A trolley hangs a sensor column from a gantry's bridge and runs on four rollers inside steel channels. Design the roller.

From the trolley's side face outward:
- a sealed 6204 bearing (20 x 47 x 14 mm) on a fixed stud, from 17 to 31 mm
- the channel's flanges from 8 to 42 mm, where its web begins.

The flanges are 78 mm apart inside, and the roller must touch only the lower one. Other rollers guide the trolley sideways, so this one needs no flange. The worst load is 2.5 kN at 10 m/min, outdoors. The bearing must be replaceable, and only its outer ring may touch the roller.

The roller is a plain ring round the bearing, 67 mm in diameter and 25 mm wide. That leaves 11 mm under the upper flange and 10 mm of steel over the bearing seat. It spans 12 to 37 mm from the trolley's face, so it stays 5 mm off the web, and the full 24 mm of its tread bears on the flange.

At 2.5 kN that line contact sees 0.418 x √(2,500 x 210,000 / (24 x 33.5)) = 340 MPa, which suits 42CrMo4.

The bearing sits against a 5 mm shoulder bored to 40 mm, wide enough to miss the inner ring. A 47 mm circlip in a 49.5 mm groove holds the other side, so the bearing can be pressed out and replaced. Tread, seat and groove are turned in one chucking, which keeps the tread true to the bearing. Then the roller is parted off and faced. The chamfer at the open end leads the bearing in.

The part in build123d (millimetres):

```python
"""Trolley roller. z = 0 is its shouldered end, 12 mm from the trolley's side face, and z points outward to the channel's web."""

from build123d import *

BEARINGS = {"6202": (15, 21.4, 35, 11), "6204": (20, 28.6, 47, 14), "6205": (25, 33.6, 52, 15), "7205": (25, 36, 52, 15), "22210": (50, 64, 90, 28)}  # bore, inner ring, outside, width; all sealed
BORE_CLIPS = {35: (37, 1.5, 1.6, (3.4, 5.4, 6.8)), 47: (49.5, 1.75, 1.85, (4.4, 6.4, 7.3)), 52: (55, 2, 2.15, (4.7, 6.7, 7.6))}  # DIN 472: groove, ring, groove width, (back, lug, gap)
LEAD_IN = 1
TROLLEY_ROLLER_D = 67
ROLLER_W = 25
ROLLER_SHOULDER = (40, 5)


def roller_profile():
    r, seat, (groove, _, slot, _), c = TROLLEY_ROLLER_D / 2, BEARINGS["6204"][2] / 2, BORE_CLIPS[47], LEAD_IN / 2
    bore, floor = ROLLER_SHOULDER[0] / 2, ROLLER_SHOULDER[1]
    clip = floor + BEARINGS["6204"][3]
    return [(bore, 0), (r, 0), (r, ROLLER_W - 2 * c), (r - 2 * c, ROLLER_W), (seat + c, ROLLER_W), (seat, ROLLER_W - c), (seat, clip + slot), (groove / 2, clip + slot),
            (groove / 2, clip), (seat, clip), (seat, floor), (bore, floor)]


points = roller_profile()

with BuildPart() as body:
    with BuildSketch(Plane.XZ):
        Polygon(*points, align=None)
    revolve(axis=Axis.Z)

result = body.part
```
